- Job: one of three equal counterweights stacked behind the drive motor of a driverless stacker. The stack must weigh at least 120 kg.
- Datum: the steering axis; x is measured to the rear.
- Seat: a flat steel deck, level with two girders whose outer faces are ±225 mm from the centreline.
- In front: a switch reaching 156 mm from the axis, and a motor that swings within 128 mm.
- Behind: a sloping cover, 222 mm from the axis at 360 mm above the seat.
- Beside: other weights from ±235 mm. Stack height at most 390 mm.
- Two M20 rods are screwed into the deck through the finished stack, at x 150, ±180 mm.
- Lowered in by crane, one at a time.
- 450 a year.

The room is small, so density counts. Solid S235 plate of 120 mm, flame-cut, needs no pattern and is denser than cast iron. Three slabs make 360 mm.

Each is 450 mm wide, to the girders' outer faces, and runs from 50 to 214 mm behind the axis. That leaves about 8 mm to the cover at the top of the stack. A bay of 162 mm radius about the axis clears the switch by 6 mm. What remains is 47,400 mm² × 120 mm, or 44.5 kg, so the stack weighs 134 kg.

The bay moves the slab's centre of mass to 150 mm behind the axis, in line with the rods. I put two M16 threads for lifting eyes on the same line, ±125 mm out, so the slab hangs level on its way down. The rod holes are 24 mm, which leaves 2 mm all round, so the rods still pass if the three slabs lie slightly out of line.

CAD program (CadQuery, mm):

```python
"""Tail slab. The steering axis stands at x = 1350, so the brief's x is this x less 1350; z = 0 is the slab's underside."""

import math
import cadquery as cq

GIRDER_Y = 215
GIRDER_T = 10
SLAB_X = (1218, 1564)
SLAB_T = 120
TAIL_X = 1400
TAIL_ROOM = 162
TAIL_TIE = (1500, 180)
TAIL_EYE = (1500, 125)
EYE_DEEP = 30
STEER_X = 1350
PITCH = {3: 0.5, 4: 0.7, 5: 0.8, 6: 1, 8: 1.25, 10: 1.5, 12: 1.75, 16: 2, 20: 2.5}
SIDES = (-1, 1)


def tan(angle):
    return math.tan(math.radians(angle))


def tapped(d, depth, pitch=None):
    """A blind thread from z = 0 down, with its core hole three pitches deeper."""
    pitch = pitch or PITCH[d]
    core, low = round(d - pitch, 1) / 2, depth + 3 * pitch
    return (
        cq.Workplane("XZ")
        .polyline([(0, 0), (d / 2, 0), (d / 2, -depth), (core, -depth), (core, -low), (0, -low - core / tan(59))])
        .close()
        .revolve(360, (0, 0, 0), (0, 1, 0))
    )


TAIL_TIES = [(TAIL_TIE[0], s * TAIL_TIE[1]) for s in SIDES]

half = GIRDER_Y + GIRDER_T
slab = (
    cq.Workplane("XY", origin=(TAIL_X, 0, 0))
    .box(SLAB_X[1] - TAIL_X, 2 * half, SLAB_T, centered=(False, True, False))
    .edges("|Z")
    .fillet(15)
)
slab = slab.cut(cq.Workplane("XY").center(STEER_X, 0).circle(TAIL_ROOM).extrude(SLAB_T))
slab = slab.cut(cq.Workplane("XY").pushPoints(TAIL_TIES).circle(24 / 2).extrude(SLAB_T))
for s in SIDES:
    slab = slab.cut(tapped(16, EYE_DEEP).translate((TAIL_EYE[0], s * TAIL_EYE[1], SLAB_T)))

result = slab
```
